One design must serve as both jaws of a small gripper. Lengths are from the pivot.
- It straddles a tower, rounded at 12.5 mm about the pivot, whose thrust faces are 13.58 mm apart. Between its inner faces it clamps a pinion 13.7 mm long.
- A hardened, knurled shaft goes through from one side: 7.03 mm shank, then an 8.53 mm head in the cheek where it enters. Its knurls stand 0.1 mm a side above these diameters and cut their own splines.
- A flat flange lies 9.5 mm behind the pivot; the jaw swings 91° past it.
- Fingers: foot 13.7 mm wide, two M4 10.6 mm apart with a 3 mm dowel midway, 24.5 mm out, on either face.
- Round end covers have a 2 mm locating peg, 1.5 mm long, 6.8 mm from the pivot.
- Room: 40 mm long, 26 mm wide.
- At rest: 39 N lengthwise, 3 N m about the pivot, 2 N m sideways.
- 6,000 a year.

Seen from the side the jaw has one outline across its whole width, so it is a slice of extruded 6061-T6. Only the fork, the finger seats and the holes are machined, and the part is then hard anodised.

The cheek is round at 8.75 mm, which clears the flange by 0.75 mm at any angle. It blends at R9 into a blade 7.5 mm thick, which ends 34.5 mm from the pivot.

The fork is 13.7 mm wide and 13.8 mm deep, past the tower's 12.5 mm. Each blade face has a seat of the same width, 0.8 mm deep, whose rails stop a finger from twisting. The holes run right through, so fingers fit on either face.

Two cheeks of 3.5 mm remain. At the fork's floor, 3 N m bends them to 3,000 / (2 x 3.5 x 7.5² / 6) = 46 MPa.

One cheek is bored 8.5 mm and the other 7 mm for the stepped shaft. Turned over, the same part is the opposite jaw. A 0.4 mm lead-in helps the fork over the thrust faces.

The model, in CadQuery:

```python
"""Jaw. X runs from the pivot to the tip, Y outward, and Z along the pivot. The drive shaft enters from +Z."""

import math
import cadquery as cq

M4 = 4
EDGE, FINE_EDGE = 0.3, 0.2  # lead-ins and broken edges
M4_SINK = 4.5
SHANK_D = 7
SHAFT_HEAD_D = 8.5
JAW_L, CHEEK_T, FORK_W, FORK_DEPTH = 34.5, 3.5, 13.7, 13.8
JAW_W = FORK_W + 2 * CHEEK_T
CHEEK_R, BLADE_T, BLEND_R, TIP_R, RAIL_H = 8.75, 7.5, 9, 0.5, 0.8
FORK_LEAD = 0.4  # lead-in round the back of each cheek's inner face
FINGER_AT, FINGER_PITCH, DOWEL_D = 24.5, 10.6, 3
PEG_AT = 6.8
PEG_HOLE_D = 2.2
PEG_HOLE_DEPTH = 2
SIDES = (1, -1)


def turned(outline):
    """A solid turned about the axis Z from (diameter, z) corners."""
    return cq.Workplane("XZ").polyline([(d / 2, z) for d, z in outline]).close().revolve(360, (0, 0, 0), (0, 1, 0))


def sunk_hole(d, sink, length):
    """The room of a through hole about the origin, along Y, countersunk at both ends."""
    end, land = length / 2, (length - sink + d) / 2
    hole = turned([(0, end), (sink, end), (d, land), (d, -land), (sink, -end), (0, -end)])
    return hole.rotate((0, 0, 0), (1, 0, 0), 90)


def jaw_blend():
    """Where the blend leaves the blade's inner face, and the point at which it meets the cheek."""
    y, apart = CHEEK_R - BLADE_T - BLEND_R, CHEEK_R + BLEND_R
    x = math.sqrt(apart**2 - y**2)
    return x, (x * CHEEK_R / apart, y * CHEEK_R / apart)


def jaw_outline():
    """The section to extrude: a round cheek that blends into the blade."""
    inner, (blend_x, meet) = CHEEK_R - BLADE_T, jaw_blend()
    return (
        cq.Workplane("XY", origin=(0, 0, -JAW_W / 2))
        .moveTo(blend_x, inner)
        .lineTo(JAW_L, inner)
        .lineTo(JAW_L, CHEEK_R)
        .lineTo(0, CHEEK_R)
        .threePointArc((-CHEEK_R, 0), meet)
        .tangentArcPoint((blend_x, inner), relative=False)
        .close()
    )


blade_y, web = CHEEK_R - BLADE_T / 2, BLADE_T - 2 * RAIL_H
finger_thread, dowel_hole = sunk_hole(M4, M4_SINK, web), sunk_hole(DOWEL_D, M4_SINK, web)
side, inner, sink = JAW_W / 2, FORK_W / 2, SHANK_D + 2 * EDGE
drive_hole = turned([(0, side), (SHAFT_HEAD_D + 2 * EDGE, side), (SHAFT_HEAD_D, side - EDGE), (SHAFT_HEAD_D, -inner), (sink, -inner),
                     (SHANK_D, -inner - EDGE), (SHANK_D, EDGE - side), (sink, -side), (0, -side)])
fork_lead = (
    cq.Workplane("YZ")
    .polyline([
        (CHEEK_R - FORK_LEAD, inner),
        (CHEEK_R + EDGE, inner + FORK_LEAD + EDGE),
        (CHEEK_R + EDGE, -inner - FORK_LEAD - EDGE),
        (CHEEK_R - FORK_LEAD, -inner),
    ])
    .close()
    .revolve(180, (0, 0, 0), (0, 1, 0))
)
# The fork, and a finger seat of the same width in both faces of the blade
fork = cq.Workplane("XY").box(3 * JAW_L, 3 * CHEEK_R, FORK_W).cut(
    cq.Workplane("XY").box(JAW_L, web, FORK_W, centered=(False, True, True)).translate((FORK_DEPTH, blade_y, 0))
)
peg_holes = (
    cq.Workplane("XY")
    .pushPoints([(PEG_AT, 0, way * (side - PEG_HOLE_DEPTH / 2)) for way in SIDES])
    .cylinder(PEG_HOLE_DEPTH, PEG_HOLE_D / 2)
)

jaw = (
    jaw_outline()
    .extrude(JAW_W)
    .edges("|Z and >X")
    .fillet(TIP_R)
    .faces("|Z")
    .edges()
    .chamfer(FINE_EDGE)
    .cut(fork)
    .cut(dowel_hole.translate((FINGER_AT, blade_y, 0)))
    .cut(finger_thread.translate((FINGER_AT - FINGER_PITCH / 2, blade_y, 0)))
    .cut(finger_thread.translate((FINGER_AT + FINGER_PITCH / 2, blade_y, 0)))
    .cut(drive_hole)
    .cut(fork_lead)
    .cut(peg_holes)
)

result = jaw
```
